- Ties the two side walls of a sheet-metal control console together, and gives its removable hood something to screw to.
- Side walls: steel, 3 thick, 160 apart inside.
- Hood: 2 mm sheet that lies flat on the bar, with two M5 x 12 screws, 55 to each side of the middle.
- Handles are fixed to the side walls; a push on one can press 400 N along the bar.
- The hood comes off for service, so the threads are used again and again.
- 120 a year, indoors.

Threads in 2 mm sheet would soon strip, so the bar has to be thick enough to hold them. Square bar of 12 gives M5 its full depth for the 10 of screw that passes the hood, and leaves 3.5 of metal on each side of the thread. Its flat face supports the sheet.

Strength is no issue: across an M5 hole 12 x 7 = 84 mm² is left, and 400 N on that is under 5 MPa.

S235 welds to the steel walls and is stocked in this size. The bar is sawn to 160, which also sets the distance between the walls while they are welded, and gets two M5 holes right through, at 25 and 135 from one end. Through holes are quick to tap, and the bar can be fitted either way round.

The part in CadQuery (millimetres):

```python
"""Cross bar."""

import cadquery as cq

CONSOLE_W = 160
CROSS_BAR = 12
HOOD_SCREW_Y = (-55, 55)
CROSS_BAR_TAP = 5

result = (
    cq.Workplane("XY")
    .box(CROSS_BAR, CROSS_BAR, CONSOLE_W, centered=(True, True, False))
    .faces(">X")
    .workplane(centerOption="CenterOfMass")
    .pushPoints([(0, y) for y in HOOD_SCREW_Y])
    .hole(CROSS_BAR_TAP)
)
```
